Pressed down once by a crimp tool, this contact joins a stranded wire, 0.9 to 1.0 mm over its insulation, to the spring of a network jack. Heights are in mm below its finished contact edge: the plug's plastic body has a head slot 3.6 long with a ledge at 0.57, then a shank slot 1.51 long, centred 0.85 nearer the nose, which opens into the wire chamber at 2.21; both are 0.33 wide, and the wire lies in a groove from 2.28 to 3.30. It is supplied 1.22 mm higher, must stay there in the bag, clear of the wire, and must not back out once pressed; with four in each plug, 20,000,000 a year have to last 500 matings at 20 milliohms or less, from -20 to 80 °C.

A flat blank does all of this, so the blade is stamped from 0.30 mm phosphor bronze strip, which leaves 0.03 mm of play in its slot. It is 3.25 mm high. Raised, its tips clear the groove by 0.25 mm; pressed, they pass the groove's centre by 0.46 mm and stop just short of its bottom. Two prongs, 1.0 mm apart, are coined to 0.14 mm at their tips to part the strands.

The 3.5 mm head lands on the ledge and sets the final height. Two pairs of barbs measure 1.75 mm across in a 1.51 mm slot, so each bites 0.12 mm. Both pairs grip while the blade is raised. Pressed home, the lower pair sits 0.14 mm below the slot's mouth and locks there.

For 500 matings the contact edge gets 1.27 µm of gold over nickel. Plating on the carrier strip keeps the thick gold to that edge, which matters at 20,000,000 a year.

The model, in CadQuery:

```python
"""Short blade."""

from math import radians, tan
import cadquery as cq

CRIMPED_H = 6.02
CORNER_R = 0.12
DRAFT = 0.5
LENGTH = 21.6
LEDGE_Z = 5.45
FLOOR_Z = 1.2
NOSE_WALL = 1.1
GROOVE_D = 1.02
LOWER_Z, STAGGER = 0.9, 1.0
BLADE_T = 0.3
RAISED_H = 7.24
CROWN_L, CROWN_H, CROWN_R, HEAD_L = 2.7, 0.35, 0.2, 3.5
SHANK_L = 1.45
SHANK_X = 0.85
PRONG_H = 0.8
PRONG_PITCH = 1.0
COIN, COIN_L, TIP_GAP = 0.08, 0.5, 0.2
BARB = 0.15
BARB_H = 0.35
BARB_DROPS = (2.35, 1.9)
SLOPE = tan(radians(DRAFT))
SEAT_Z, UPPER_Z = FLOOR_Z + (LENGTH - NOSE_WALL) * SLOPE, LOWER_Z + STAGGER
HEAD_H = CRIMPED_H - LEDGE_Z
SHORT_H = RAISED_H - (SEAT_Z + UPPER_Z + GROOVE_D / 2 + TIP_GAP)


def corners(body, *points):
    """The body's upright edges nearest to these points."""
    upright = body.edges("|Z")
    return [upright.edges(cq.selectors.NearestToPointSelector((x, y, BLADE_T / 2))).val() for x, y in points]


def blade_outline(height, shank_x):
    """A blade's corners (x, y, radius), its contact edge on y = 0: two prongs, two barbs a side, shoulders, crown."""
    shank = [(PRONG_PITCH / 2, -height, 0)]
    for drop in BARB_DROPS:
        shank += [(SHANK_L / 2, -drop - BARB_H, 0), (SHANK_L / 2 + BARB, -drop, 0), (SHANK_L / 2, -drop, 0)]
    shank.append((SHANK_L / 2, -HEAD_H, 0))
    head = [(HEAD_L / 2, -HEAD_H, 0), (HEAD_L / 2, -CROWN_H, 0), (CROWN_L / 2, -CROWN_H, CORNER_R), (CROWN_L / 2, 0, CROWN_R)]
    front, rear = ([(shank_x + s * x, y, r) for x, y, r in shank] + [(s * x, y, r) for x, y, r in head] for s in (1, -1))
    return [(shank_x, PRONG_H - height, CORNER_R), *front, *reversed(rear)]


height = SHORT_H
shank_x = SHANK_X

points = blade_outline(height, shank_x)
blade = cq.Workplane("XY").polyline([(x, y) for x, y, _ in points]).close().extrude(BLADE_T)
for radius in (CROWN_R, CORNER_R):
    blade = blade.newObject(corners(blade, *[(x, y) for x, y, r in points if r == radius])).fillet(radius)

# The prongs are coined thin from both faces, so that they part the conductor's strands
coining = (
    cq.Workplane("YZ")
    .polyline([(-height, 0), (COIN_L - height, 0), (-height, COIN)])
    .close()
    .extrude(HEAD_L / 2, both=True)
    .mirror("XY", (0, 0, BLADE_T / 2), union=True)
)

result = blade.cut(coining)
```
